Design the cap that keeps water out of the charging socket of a pool robot, down to 4 m. Measured down from the socket's flat end face, an M24 × 1.5 outside thread runs 11.1 mm to a 26 mm flange, and the socket stands in a round recess 32.5 mm across and about 2 mm deep at most. An O-ring, 17 × 2 mm, lies in the end face and stands 0.5 mm proud. A loose strap, 1 mm thick with a 5 mm eye, must hold the open cap and turn freely on it. Wet fingers open and close it before and after every charge; 20,000 caps a year.

Water at 0.4 bar presses on about 19 mm of seal diameter with only 11 N, and it presses the cap on. The thread's real task is to squeeze the O-ring. The flat ceiling lands on the socket's end face, so a closed cap squeezes the ring by 0.5 mm, however hard the user turns. The skirt ends 0.4 mm above the flange and can't touch first.

The cap is moulded in clear polycarbonate, which is stiff and tough. The bore is moulded plain; relief and thread are then cut on a lathe, which spares an unscrewing core. The mould makes the bore 22.4 mm, the inside thread's smallest diameter; at the thread's full 24 mm the lathe would have nothing to cut. About ten millimetres of thread give nearly seven turns.

Twenty-four small ribs bring the outside to about 30 mm and give wet fingers a hold, with just over 1 mm left to the recess. On top, a stud with a 4.6 mm neck, 1.2 mm high, and a 6.6 mm head takes the strap's eye. The stud is cored, so it doesn't sink. Two slides form the neck. The neck has 0.4 mm of play in the strap's 5 mm eye; a 5 mm neck would fill the eye, and the strap could drag and twist as the cap turns.

The part in build123d (millimetres):

```python
"""Charge cap. z = 0 is the recess's floor; the socket's end face lies at z = 14.5."""

from functools import cache
from math import radians, tan
from build123d import *

UP = (0, 0, 1)
DRAFT = 0.6
CHARGE_CAP_D = 30.0
CHARGE_CAP_Z = (3.8, 17.0)
CAP_THREAD = 24.0
CAP_BORE = CAP_THREAD - 1.6  # as moulded; leaves the lathe the depth of the thread


def slope(angle):
    return tan(radians(angle))


def post(at, d, length, way=UP, draft=DRAFT):
    """A boss or hole, d across at its start; it narrows along way, or widens if the draft is negative."""
    plane = Plane(at, z_dir=way)
    return Solid.make_cone(d / 2, d / 2 - length * slope(draft), length, plane) if draft else Solid.make_cylinder(d / 2, length, plane)


@cache
def make_charge_cap():
    # Screws onto the socket's M24 x 1.5; the thread is cut after moulding, with a relief at its end
    (z0, z1), r = CHARGE_CAP_Z, CHARGE_CAP_D / 2
    with BuildPart() as cap:
        with BuildSketch(Plane.XZ):
            Polygon((CAP_BORE / 2, z0), (r - 0.6, z0), (r - 0.8, z1 - 2.2), (r - 2.8, z1), (2.3, z1), (2.3, z1 + 1.2), (3.3, z1 + 1.2), (3.3, z1 + 1.8), (2.2, z1 + 3.2), (1, z1 + 3.2), (0.9, z1), (0, z1),
                    (0, z1 - 2.5), (CAP_BORE / 2, z1 - 2.5), align=None)
        revolve(axis=Axis.Z)
        with PolarLocations(r - 0.8, 24):
            add(post((0, 0, z0), 1.8, z1 - z0 - 2.6, draft=1.3))
    return cap.part


result = make_charge_cap()
```
